- Function: motor shaft of a robot's wrist actuator, with cables passing through its middle. It runs at up to 3,400 rpm.
- Datum: the gear's rear mounting face; plus is toward the output.
- Two bearings 25 x 32 x 4: from -11.3 to -7.3, and from +1.2 to +5.2. An oil seal's lip runs between them.
- Gear's wave generator: bore 25, from +20 to +28, four M2.5 screws on a 32 mm circle.
- Second lip seal for 25 mm: from +29 to +33, where a floor follows that turns slowly with the output.
- Rotor yoke: bore 24.5, pressed on from -18.3 to -11.3.
- Brake disc: bore 24 with two flats 23 apart, from -31.5 to -25.5. It must float along the shaft; holding torque 1.2 N m.
- Encoder disc: bore 23.5, from -44.5 to -35.5.
- Cable duct: 19.6 mm outside, right through, never touching.
- Quantity: 1,200 a year.

The duct sets the bore: 21 mm leaves 0.7 mm all round. With 25 mm bearings outside, the wall is thin, so I choose 42CrMo4, turned from hollow bar.

Diameters step down toward the rear, so yoke, brake disc and encoder disc each slide freely to their own seat. The bearings' and yoke's seats are ground for a press fit. Between the bearings the seal's track is ground 0.1 mm under size, so the front bearing passes over it untouched. Seal tracks are induction hardened against wear.

A 38 mm collar, 5 mm thick, takes the wave generator's four screws. The front end stops at +32.2, which leaves 0.8 mm to the floor beyond the seal.

Two milled flats, 22.96 mm apart, drive the brake disc and let it float. They leave the thinnest wall, 0.98 mm. The brake's 1.2 N m twists it with only 1,200 / (2π × 11² × 0.98) = 1.6 MPa, but the disc bears on the flats' edges and squeezes the tube. The flats are 6.85 mm wide, so each takes 1,200 / 6.85 = 175 N, 16.6° from its middle. If only the 6 mm under the disc carried that, as a ring, 175 × 11 × (1/π − ½ sin 16.6°) = 340 N mm would bend the middle of each flat: 340 × 6 / (6 × 0.98²) = about 350 MPa. Quenched and tempered, 42CrMo4 yields at 650 MPa or more, so the flats hold; the bar is ordered in that state.

CAD program (CadQuery, mm):

```python
"""Small hollow shaft."""

import math
import cadquery as cq

FIT = 0.04
JOURNAL_FIT, YOKE_FIT = 0.008, 0.025  # interference of the bearings' inner rings and of the rotor yoke; all are pressed on cold
TRACK_UNDER = 0.1
SNAP_RING_THICK = 1.5  # SB series; one on each side of the oil seal, as shoulders for the bearings
WAVE_WASHER_FITTED = 1  # it preloads the two bearings against each other
SEAL_ROOM, HUB_EDGE = 0.5, 0.5  # end play of the oil seal between the snap rings; the hub's length past each bearing
BRAKE_FLAT = 0.5  # two flats on the shaft drive the brake disc, which floats on them
LEAD_IN = 0.5
CAP_DEPTH = 13.5
LABYRINTH_LONG = 2  # the code disc's hub runs in the brake's field core, which keeps lining dust from the encoder

long, wave = 29, 8
stack, ends = 10, 4.5
shaft_d, bore = 25, 21
bearing, seal = 4, 4  # widths
partition, brake = 3.5, 13

stack_z = -partition - 1 - ends  # front of the stator's stack
hub_z = stack_z - 2.8
brake_z = stack_z - stack - ends - 1
core_z = brake_z - brake  # rear of the brake's field core
rear_z = core_z - CAP_DEPTH
bearing_z = hub_z + HUB_EDGE  # from here: bearing, wave washer, snap ring, oil seal, snap ring, bearing
seal_z = bearing_z + bearing + WAVE_WASHER_FITTED + SNAP_RING_THICK
ring_z = seal_z + seal + SEAL_ROOM
shoulder_z = ring_z + SNAP_RING_THICK + bearing
wave_z = long - 1 - wave


def broken(points):
    """A lathe contour of (radius, z); a corner with a third number is chamfered by it."""
    out = []
    for i, p in enumerate(points):
        if len(p) == 2:
            out.append(p)
            continue
        for q in (points[i - 1], points[(i + 1) % len(points)]):
            share = p[2] / math.dist(p[:2], q[:2])
            out.append((p[0] + (q[0] - p[0]) * share, p[1] + (q[1] - p[1]) * share))
    return out


# Diameters under the yoke, the brake's hub and the encoder disc.
yoke_seat, brake_seat, disc_seat = shaft_d - 0.5, shaft_d - 1, shaft_d - 1.5

# Radii of the shaft's steps
yoke_r = (yoke_seat + YOKE_FIT) / 2
journal_r = (shaft_d + JOURNAL_FIT) / 2
track_r = (shaft_d - TRACK_UNDER) / 2
wave_r = (shaft_d - FIT / 2) / 2
brake_r, disc_r = (brake_seat - FIT) / 2, (disc_seat - FIT) / 2
neck_r, collar_r = shaft_d / 2 + 1.2, shaft_d / 2 + 6.5

rear, step, front = core_z - 7.5, core_z + LABYRINTH_LONG, long + seal - 0.8
track_rear, track_front = bearing_z + bearing + 0.5, shoulder_z - bearing - 0.5

contour = [
    (bore / 2, rear),
    (disc_r, rear, 0.3),
    (disc_r, step),
    (brake_r, step + 0.3),
    (brake_r, brake_z),
    (yoke_r, brake_z + 0.3),
    (yoke_r, bearing_z),
    (journal_r, bearing_z + 0.3),
    (journal_r, track_rear),
    (track_r, track_rear),
    (track_r, track_front),
    (journal_r, track_front),
    (journal_r, shoulder_z),
    (neck_r, shoulder_z),
    (neck_r, wave_z - 5),
    (collar_r, wave_z - 5, 0.3),
    (collar_r, wave_z, 0.3),
    (wave_r, wave_z),
    (wave_r, front, LEAD_IN),
    (bore / 2, front, 0.3),
]

shaft = cq.Workplane("XZ").polyline(broken(contour)).close().revolve(360, (0, 0, 0), (0, 1, 0))

# wave generator screws
wave_screws = (
    cq.Workplane("XY", origin=(0, 0, wave_z))
    .polarArray((shaft_d + 7) / 2, 0, 360, 4)
    .circle(2.5 / 2)
    .extrude(-5)
)

across_flats = brake_seat - 2 * BRAKE_FLAT
flat_x = (across_flats - FIT) / 2
flats = (
    cq.Workplane("XY", origin=(0, 0, brake_z))
    .pushPoints([(flat_x + 1, 0), (-flat_x - 1, 0)])
    .rect(2, shaft_d)
    .extrude(rear_z - brake_z)
)

result = shaft.cut(wave_screws).cut(flats)
```
